This is the lower side panel of a tracked pool cleaner. It hides the running gear between the wheels and shields the track's two slopes; 40,000 a year, the same for both sides.

Datum: machine centre, x outward, y along, z up from the pool floor, mm. The track runs at x 165 to 201, 48 outside axes at (y, z) = (±157.5, 48) and (0, 156.5). Hub caps, 77 across on the lower axes, must stay visible.

The shoulder pod above ends at z 141, x 212. It offers fixing bosses whose ends face inward at x 195, (±52, 151), and it sets the cover's position; the two are screwed together first and go onto the machine as one. Below, the cover may be held at (x, y) = (133, ±86), between faces at z 17.7 and 19.7, through frame windows 14.4 × 3.2. All four screws are 3.9 mm, thread-forming.

Four frame posts end at x 195, at (±92, 108) and (±70, 69), with pins 4.2 across and 6 long. Pins and pod can disagree by 0.7. Loads are knocks only. Keep within x 225. Sun, chlorine.

The pod already places this panel, so the four pins must not place it again. Its bosses bear on the posts' ends to take a knock, but their sockets are 5.8 mm for 4.2 mm pins. That leaves 0.8 mm each way, more than the 0.7 mm of disagreement.

ASA keeps its colour in the sun. Injection moulding gives the panel, bosses and lugs together, with walls of 2.7 mm.

The edge curves in round each hub cap. Above, the panel turns inward as two mudguards that follow the track's slopes, over 2 mm from the tread at the closest. Scoops beside the wheels and a sill below break up the flat face.

Two lugs rise behind the pod's lower edge, so those screws are hidden. Two tongues, 2 mm thick and 13 mm wide at their screws, reach under the machine through the frame's windows. The lower screws can then be driven from below.

The part in build123d (millimetres):

```python
"""Track cover."""

import math
from functools import cache
from build123d import *

WALL = 3.0
DRAFT, FINE_DRAFT = 1.0, 0.6  # walls; ribs, bores and seats
BOSS_D = 8.4
CLEAR_D = 4.4
POST_PLAY = 1.4  # added to the sockets' width, so that the frame's pins don't locate the cover
TRACK_X = 165.0
COVER_POSTS, COVER_POST_X = [(y * s, z) for y, z in ((92, 108), (70, 69)) for s in (1, -1)], 195.0
SHOULDER_Z = 141.0
TAB_W = 13.0
COVER_SCREWS, COVER_LUG_X = [(y, 151) for y in (-52, 52)], 195.0  # they join cover and shoulder
TONGUE_Z = (17.7, 19.7)  # underside and top of the tongues at their screws
COVER_X, COVER_Z = 213.0, 13.5
COVER_FACE = [(100, -10), (202, -10), (COVER_X, 46, 150), (COVER_X, 131), (COVER_X - 1.4, 133), (COVER_X - 1.4, 170), (100, 170)]
MUDGUARD = [(312, -2), (79, 174.5)]  # over 2 mm clear of the fitted track
COVER_EDGE = [(134, COVER_Z, 1.5), (119.5, 30, 30), (116.5, 67, 38), (140, 87, 34), (159, 88, 2), (178, 112), (150, SHOULDER_Z - 0.6)]
SCOOP_RIM = [(136, 6, 3), (190, 40, 3), (180, 92, 3), (83, 101, 11), (95, 48, 70)]
SCOOP_FLOOR, SCOOP_X = [(137, 17, 2), (185, 42, 2), (176, 86, 2), (112, 81, 10), (113, 46, 50)], 206.0
SILL, SILL_SINK = [(126, 0), (77, 42.5, 6)], 1.5
FLOOR_Z = 20.0
BASE_SCREW_X, BASE_SCREW_Y = 133.0, 86.0
SIDE, END = Plane.YZ, Plane.XZ  # sketch planes: (y, z) drawn along +x, and (x, z) drawn along -y


def slope(degrees):
    return math.tan(math.radians(degrees))


def mirrored(half):
    """A whole outline from its right half."""
    return [*half, *((-c[0], *c[1:]) for c in reversed(half) if c[0])]


def rectangle(u0, u1, v0, v1, radius=0):
    return [(u0, v0, radius), (u1, v0, radius), (u1, v1, radius), (u0, v1, radius)]


def sketch(corners, plane=Plane.XY, inset=0.0):
    """The face inside an outline, set in by inset; a radius that doesn't fit is made smaller."""
    points = [Vector(c[0], c[1]) for c in corners]
    count = len(points)
    hand = math.copysign(1, sum(points[k - 1].cross(points[k]).Z for k in range(count)))
    ways = [(points[(k + 1) % count] - points[k]).normalized() for k in range(count)]
    turns = [math.atan2(ways[k - 1].cross(ways[k]).Z, ways[k - 1].dot(ways[k])) for k in range(count)]
    points = [p + Vector(0, 0, hand).cross(ways[k - 1] + ways[k]) * (inset / (1 + math.cos(turns[k]))) for k, p in enumerate(points)]
    radii = [max(c[2] - inset * math.copysign(1, hand * t), 0.3) if len(c) > 2 and c[2] and abs(t) > 1e-4 else 0 for c, t in zip(corners, turns)]
    wanted = [r * math.tan(abs(t) / 2) for r, t in zip(radii, turns)]
    fits = [min(1, 0.99 * (points[(k + 1) % count] - points[k]).length / (wanted[k] + wanted[(k + 1) % count] + 1e-9)) for k in range(count)]
    legs = [w * min(fits[k - 1], fits[k]) for k, w in enumerate(wanted)]
    edges = []
    for k, p in enumerate(points):
        if legs[k]:
            edges.append(Edge.make_tangent_arc(p - ways[k - 1] * legs[k], ways[k - 1], p + ways[k] * legs[k]))
        edges.append(Edge.make_line(p + ways[k] * legs[k], points[(k + 1) % count] - ways[k] * legs[(k + 1) % count]))
    return Face(Wire(edges)).transform_shape(plane.reverse_transform)


def prism(corners, start, end, draft=0.0, plane=Plane.XY, inset=0.0):
    """An outline drawn from start to end along the plane's normal; it narrows toward end by draft."""
    with BuildPart() as body:
        if draft:
            loft([sketch(corners, plane.offset(start), inset), sketch(corners, plane.offset(end), inset + abs(end - start) * slope(draft))], ruled=True)
        else:
            extrude(sketch(corners, plane.offset(start), inset), end - start, dir=plane.z_dir)
    return body.part.solid()


def rod(d, start, end, draft=0.0, at=(0, 0), plane=Plane.XY):
    """A cylinder, d across at start, that narrows toward end by draft."""
    length = abs(end - start)
    base = Plane(plane.from_local_coords((*at[:2], start)), plane.x_dir, plane.z_dir * math.copysign(1, end - start))
    return Solid.make_cone(d / 2, d / 2 - length * slope(draft), length, base) if draft else Solid.make_cylinder(d / 2, length, base)


def block(x0, x1, y0, y1, z0, z1):
    return prism(rectangle(x0, x1, y0, y1), z0, z1)


def overlap(a, b):
    with BuildPart() as both:
        add(a)
        add(b, mode=Mode.INTERSECT)
    return both.part


def pad(*sizes, **more):
    add(prism(*sizes, **more))


def cut(*bodies):
    add(list(bodies), mode=Mode.SUBTRACT)


def trim_to(body):
    add(body, mode=Mode.INTERSECT)


def holes(places, d, start, end, draft=0.0, plane=Plane.XY):
    cut(*(rod(d, start, end, draft, at, plane) for at in places))


def screw_tab(x, y, levels, root):
    """A tapered tab that runs inward from root, and has its sizes at its screw."""
    with BuildPart() as tab:
        pad(rectangle(y - TAB_W / 2, y + TAB_W / 2, *levels), root, x - 5.5, FINE_DRAFT, SIDE, (x - root) * slope(FINE_DRAFT))
        holes([(x, y)], CLEAR_D, levels[0] - 1, levels[1] + 1)
    return tab.part


@cache
def cover_form(inset=0.0):
    """The track cover's surface: a panel between two mudguards, with a scoop at each wheel and a sill."""
    with BuildPart() as scoop:
        loft([sketch(SCOOP_RIM, SIDE.offset(COVER_X + 0.5 - inset), -inset * 0.4), sketch(SCOOP_FLOOR, SIDE.offset(SCOOP_X - inset), -inset * 0.4)], ruled=True)
    face, sill_face = (prism(COVER_FACE, -330, 330, plane=END, inset=inset + sink) for sink in (0, SILL_SINK))
    with BuildPart() as form:
        loft([sketch(mirrored(MUDGUARD), SIDE.offset(x), inset + fall) for x, fall in ((150, 0), (203, 1.4), (216, 4.6))], ruled=True)
        trim_to(face)
        cut(scoop.part, scoop.part.mirror(END))
        cut(prism(mirrored(SILL), 216, 195, 25, SIDE, inset=-2 - inset * 0.6) - sill_face)
    return form.part


def cover_outline():
    return prism(mirrored(COVER_EDGE), 220, TRACK_X - 1, FINE_DRAFT, SIDE)


def cover_lug_room(y, z):
    return prism(rectangle(y - 6.5, y + 6.5, COVER_EDGE[-1][1] + 0.2, z + 7), COVER_LUG_X, 240, -FINE_DRAFT, SIDE)


def cover_lug(y, z):
    """Rises behind the shoulder's lower lip."""
    foot = COVER_EDGE[-1][1] - 2.6
    with BuildPart() as lug:
        pad([(y - 6, foot), (y + 6, foot), (y + 6, z + 6, 5.9), (y - 6, z + 6, 5.9)], COVER_FACE[-2][0], COVER_LUG_X - WALL, FINE_DRAFT, SIDE)
        cut(cover_lug_room(y, z))
        brace = prism([(COVER_LUG_X - WALL, foot + 1), (COVER_LUG_X - WALL, foot - 2), (COVER_X - 2, foot - 18), (COVER_X - 2, foot + 1)], -70, 70, plane=END)
        add([overlap(prism(rectangle(y + step - 0.8, y + step + 0.8, 100, 150), COVER_X - 2, COVER_LUG_X - WALL, FINE_DRAFT, SIDE), brace) for step in (-4.5, 4.5)])
        holes([(y, z)], CLEAR_D, COVER_LUG_X - WALL, COVER_LUG_X, plane=SIDE)
    return lug.part


def cover_tongue(y):
    """Reaches through track and frame under the chassis, where a base screw holds it."""
    rib = [(TRACK_X - 3, FLOOR_Z - 1), (COVER_X, FLOOR_Z - 1), (COVER_X, 32), (TRACK_X - 3, FLOOR_Z + 1)]
    with BuildPart() as tongue:
        add(screw_tab(BASE_SCREW_X, y, TONGUE_Z, COVER_X))
        add(overlap(prism(rectangle(y - 0.6, y + 0.6, FLOOR_Z - 1, 40), TRACK_X - 3, COVER_X, -FINE_DRAFT, SIDE), prism(rib, -120, 120, plane=END)))
        trim_to(cover_form(WALL / 2) + block(0, TRACK_X, -120, 120, 0, 40))
    return tongue.part


with BuildPart() as cover:
    add(cover_form())
    cut(cover_form(WALL - 0.3))
    trim_to(cover_outline())
    # Its bosses bear on the frame's posts and clear their pins, since the shoulder locates it
    add([overlap(rod(BOSS_D + POST_PLAY, COVER_POST_X, 215, -DRAFT, at, SIDE), cover_form(WALL / 2)) for at in COVER_POSTS])
    holes(COVER_POSTS, CLEAR_D + POST_PLAY, COVER_POST_X, COVER_X - 4, FINE_DRAFT, SIDE)
    add([*(cover_lug(*at) for at in COVER_SCREWS), *(cover_tongue(s * BASE_SCREW_Y) for s in (1, -1))])

result = cover.part
```
